Please design the palm-side handle of a hand pruner. Datum: pivot axis; x towards the tail, y towards the palm; z = 0 is the handle's mid-plane.

- **Cutter tang:** z = 0 to 4, corners (13, 25.5), (41, 29), (39.5, 16.5), (26.5, 19.5), (15.5, 5.5). M4 × 10 screws at (21.8, 21.5) and (35, 23.2).
- **Lock pin's head:** behind the tang, 10 × 8 mm, 2.8 deep, sliding lengthwise on a line 48° up from x, centre 14 to 21 mm out.
- **Return spring:** 13.5 mm diameter, 18.8 long closed, centred on (33.5, 4.7), top leaning 8° tailwards. An elastomer seat goes between.
- **Other handle:** its hard stop ends 0.3 mm short of the spring's centre; yours meets it there after the seats squash 0.3 mm each. Its near side runs through (42, −3), (66.5, −12.8), (113, −17.7).
- **Soft skin:** covers everything behind about x = 50.

The palm pushes 300 N at x = 120. Outdoors; 100,000 yearly.

So many seats and stops in one light piece call for die-casting, in A380, parted at mid-plane and lacquered. The tang's pocket has its floor at z = 0 and stands 0.4 mm clear, except at two pads 3 mm high. These take the squeeze, which would otherwise turn the tang within its screws' clearance. Where the pocket's wall runs thin it ends on a 30° ramp. A 3.8 mm deep channel in the floor clears the lock pin.

The spring's notch has walls splayed by 10° and a 5.5 mm peg, 9.9 mm long. A 0.3 mm ring on the peg keeps the seat on, and its tip is the hard stop. The squeeze puts 300 × 120 / 32.5 = 1,100 N there, or 70 MPa on the 4.5 mm flat of the tip.

The head is 13 mm wide and cored from behind. Under the skin the arm is solid, 9.4 mm wide and set in by 1.5 mm, so that the skin has no ribs to sink over. Two shallow holes behind locate it in the skin's mould.

The model, in CadQuery:

```python
"""Upper handle."""

from math import cos, radians, tan
import cadquery as cq

LOCK_ANGLE, LOCKED, LOCK_TRAVEL = 48, 14, 7
PIN_HEAD_L = 10
PIN_HEAD_W = 8
PIN_HEAD_R = 1.5
CHANNEL_PLAY = 0.8
CHANNEL_DEPTH = 3.8
HOOK_TANG = [(41, 29, 5), (39.5, 16.5, 5), (26.5, 19.5, 6)]
HOOK_SCREWS = [(21.8, 21.5), (35, 23.2)]
M4_D = 4
UPPER = [(6.5, 20, 2.5, 1), (15, 26, 20, 1), (49.5, 37.5, 7, 3.5), (57.5, 22.5, 20, 4.5), (75, 11, 45, 4.5),
         (124.5, 7.5, 150, 4.5), (157, -3, 2.5, 2), (154, -8, 5, 2), (140.5, -14, 7, 2.5), (117.5, -5.5, 100, 3),
         (78, -3.5, 80, 3.5), (37, 13.5, 35, 1.5), (20.5, 6.5, 2.5, 1)]
HALF_W, PALM_FLARE = 6.5, 0.5
EDGE_FORM = [(0, 0), (0.3, 0.06), (0.6, 0.17), (0.82, 0.36), (0.95, 0.66), (1, 1)]  # shares of width and rounding
DRAFT, CORE_DRAFT, TANG_PLAY = 2, 3.5, 0.4
HOOK_POCKET = [(0, 15, 1), (0, 35, 1), (20, 35, 1), (20, 26.4, 1), *HOOK_TANG, (13.3, 2.7, 1)]
RAMP_FOOT, RAMP_SLOPE, RAMP_L = (20, 25, 1), 30, 12  # the pocket's wall runs out low where it is thin
HOOK_PADS = [(20.5, 12), (34.5, 28)]
PAD_L = 5
PAD_H = 3
HEAD_RIBS, HEAD_CORE = [(39.5, 32), (44, 22), (49.5, 11)], (3.8, -2)  # the cores' width and floor
RIB_T = 2
GATE_W = 3.5
GATE_T = 1.7
UPPER_GATE = (46.2, 35.2)
GRIP_ZONE = [(40, 41, 1), (170, 41, 1), (170, -20, 1), (50, -20, 1), (56, 7.8, 2), (51, 14, 20)]
GRIP_WALL, ARM_W, ARM_ROUNDING = 1.5, 9.4, 0.4  # the grip's sides are thicker, and lead the melt along
GRIP_PINS, GRIP_PIN_D, GRIP_PIN_TIP = [(95, 2.5), (140, -5)], 3, -4  # for the mould's pins
SPRING_AT, SPRING_LEAN = (33.5, 4.7), 8
SPRING_L = 18.8
SEAT_L, SEAT_W, SEAT_T, SEAT_SLOPE, SEAT_R = 16.5, 15.5, 0.8, 10, 2
PEG_D = 5.5
PEG_RING = 0.3
POST_GIVE = 0.3  # each spring seat is squashed so far before the two handles' pegs meet as the hard stop
CLEAR = HALF_W + 1  # where the pockets begin, clear of the handle's side
SEAT_H = SEAT_T + SPRING_L / 2
PEG_L = SEAT_H - POST_GIVE
UPPER_SEAT = (cq.Location((*SPRING_AT, 0), (0, 0, 1), -SPRING_LEAN)
              * cq.Location((0, 0, 0), (1, 0, 0), 90)
              * cq.Location((0, 0, -SEAT_H)))


def outline(corners, z=0, inset=0, rounding=0):
    """The outline within the corners at height z, drawn in by inset and by a share of each corner's rounding."""
    points, radii = [], []
    for a, b, c in zip(corners[-1:] + corners, corners, corners[1:] + corners[:1]):
        before, at, after = (cq.Vector(p[0], p[1], 0) for p in (a, b, c))
        into, out = (at - before).normalized(), (after - at).normalized()
        depth = inset + (rounding * b[3] if rounding else 0)
        points.append(at + (into + out).cross(cq.Vector(0, 0, depth)) * (1 / (1 + into.dot(out))))
        radii.append(max(b[2] + (depth if into.cross(out).z > 0 else -depth), 0.5))

    arcs = []
    for before, at, after, radius in zip(points[-1:] + points, points, points[1:] + points[:1], radii):
        into, out = (at - before).normalized(), (after - at).normalized()
        half_turn = into.getAngle(out) / 2
        reach = radius * tan(half_turn)
        middle = at + (out - into).normalized() * (radius / cos(half_turn) - radius)
        arcs.append([p.toTuple()[:2] for p in (at + out * reach, middle, at - into * reach)])

    path = cq.Workplane("XY", origin=(0, 0, z)).moveTo(*arcs[0][2])
    for start, middle, end in arcs[::-1]:
        path = path.lineTo(*start).threePointArc(middle, end)
    return path.close()


def handle_body(corners, flare=0, inset=0, rounding=1, half_w=HALF_W):
    """A handle with rounded edges, parted at Z = 0; its sides spread toward the tail by the angle flare."""
    x, y = SPRING_AT
    sections = [outline(corners, half_w * height, inset, rounding * share).val()
                .rotate(cq.Vector(x, y, 0), cq.Vector(x, y - 1, 0), flare * height)
                for height, share in EDGE_FORM]
    return cq.Workplane(obj=cq.Solid.makeLoft(sections)).mirror("XY", union=True)


def pocket(mouth, floor, radius):
    """A drafted hollow from a mouth behind the handle up to Z = floor."""
    return mouth.extrude(CLEAR + floor, taper=CORE_DRAFT).faces(">Z").edges().fillet(radius)


def tang_pocket(corners, pads):
    """Clear of the tang but for two pads on its walls, which bear on the tang when the hand squeezes."""
    mouth = TANG_PLAY + CLEAR * tan(radians(CORE_DRAFT))
    bearings = (
        cq.Workplane("XY").pushPoints(pads).circle(PAD_L / 2).extrude(-PAD_H)
        .cut(outline(corners).extrude(-PAD_H))
    )
    return pocket(outline(corners, -CLEAR, -mouth), 0, 0.5).cut(bearings)


def cores(ribs, width, floor):
    """The row of pockets in a handle's back, one between each two ribs"""
    hollows = cq.Workplane("XY")
    for (ax, ay), (bx, by) in zip(ribs, ribs[1:]):
        along = cq.Vector(bx - ax, by - ay, 0)
        plane = cq.Plane(origin=((ax + bx) / 2, (ay + by) / 2, -CLEAR), xDir=along, normal=(0, 0, 1))
        mouth = cq.Sketch().rect(along.Length - RIB_T, width).vertices().fillet(1.8)
        hollows.add(pocket(cq.Workplane(plane).placeSketch(mouth), floor, 1))
    return hollows


def pin_channel():
    """Room for the lock pin's head in the floor of the hook's pocket"""
    depth = CHANNEL_DEPTH + 1

    def section(play):
        return (
            cq.Sketch()
            .rect(LOCK_TRAVEL + PIN_HEAD_L + 2 * play, PIN_HEAD_W + 2 * play)
            .vertices().fillet(PIN_HEAD_R + play)
        )

    floor = section(CHANNEL_PLAY - depth * tan(radians(CORE_DRAFT)))
    return (
        cq.Workplane("XY", origin=(LOCKED + LOCK_TRAVEL / 2, 0, 1))
        .placeSketch(section(CHANNEL_PLAY), floor.moved(cq.Location((0, 0, -depth))))
        .loft()
        .faces("<Z").edges().fillet(0.8)
        .rotate((0, 0, 0), (0, 0, 1), LOCK_ANGLE)
    )


def seat_notch(reach=SEAT_W):
    """The notch that a spring seat fills, standing on its floor; it is drafted from the handle's parting."""
    slope = radians(SEAT_SLOPE)

    def section(spread):
        low, high = (SEAT_L / 2 + y * tan(slope) + spread / cos(slope) for y in (-spread, SEAT_H))
        return (
            cq.Sketch()
            .polygon([(-low, -spread), (low, -spread), (high, SEAT_H), (-high, SEAT_H), (-low, -spread)])
            .vertices("<Y").fillet(SEAT_R + spread)
        )

    end = section(reach * tan(radians(DRAFT)))
    return (
        cq.Workplane("XZ")
        .placeSketch(section(0), end.moved(cq.Location((0, 0, reach))))
        .loft()
        .mirror("XZ", union=True)
    )


def peg(diameter=PEG_D, length=PEG_L):
    """The stud that a spring seat is pressed on; its ring keeps the seat there, its tip is the hard stop"""
    ring = cq.Solid.makeTorus(diameter / 2 + PEG_RING - 1, 1, cq.Vector(0, 0, PEG_L / 3), cq.Vector(0, 0, 1))
    return (
        cq.Workplane("XY", origin=(0, 0, -0.5))
        .circle(diameter / 2).extrude(length + 0.5)
        .faces(">Z").edges().fillet(0.5)
        .union(cq.Workplane(obj=ring))
    )


def grip_zone(lap=0):
    return outline(GRIP_ZONE, inset=-lap).extrude(2 * HALF_W, both=True)


def grip_pins():
    """The pins that hold the arm in the middle of the grip's mould, by two holes in its back"""
    tip_r = GRIP_PIN_D / 2
    pin = cq.Solid.makeCone(tip_r, tip_r + HALF_W * tan(radians(CORE_DRAFT)), HALF_W,
                            cq.Vector(0, 0, 0), cq.Vector(0, 0, -1))
    return (
        cq.Workplane("XY", origin=(0, 0, GRIP_PIN_TIP))
        .pushPoints(GRIP_PINS)
        .eachpoint(lambda place: pin.moved(place), combine=True)
        .faces(">Z").edges().fillet(0.5)
    )


def grip_core():
    """The upper handle's arm where the grip covers it: solid, so that the grip has no ribs to sink over"""
    x, y = UPPER_GATE
    # a pad where the gate is trimmed
    pad = cq.Workplane("XY", origin=(x, y - GRIP_WALL / 2, 0)).box(GATE_W, GRIP_WALL, GATE_T)
    return (
        handle_body(UPPER, inset=GRIP_WALL, rounding=ARM_ROUNDING, half_w=ARM_W / 2)
        .intersect(grip_zone(lap=1))
        .union(pad)
    )


def upper_casting():
    ramp = (
        cq.Workplane("XY").box(RAMP_L, RAMP_L, CLEAR, centered=False)
        .rotate((0, 0, 0), (0, 1, 0), -RAMP_SLOPE)
        .translate(RAMP_FOOT)
    )
    return (
        handle_body(UPPER, PALM_FLARE)
        .cut(grip_zone())
        .union(grip_core())
        .cut(tang_pocket(HOOK_POCKET, HOOK_PADS).mirror("XY"))
        .cut(ramp)
        .cut(pin_channel())
        .cut(cores(HEAD_RIBS, *HEAD_CORE))
        .cut(grip_pins())
        .cut(cq.Workplane(obj=seat_notch().val().moved(UPPER_SEAT)))
        .union(cq.Workplane(obj=peg().val().moved(UPPER_SEAT)))
    )


screw_holes = cq.Workplane("XY").pushPoints(HOOK_SCREWS).circle(M4_D / 2).extrude(2 * HALF_W, both=True)

result = upper_casting().cut(screw_holes)
```
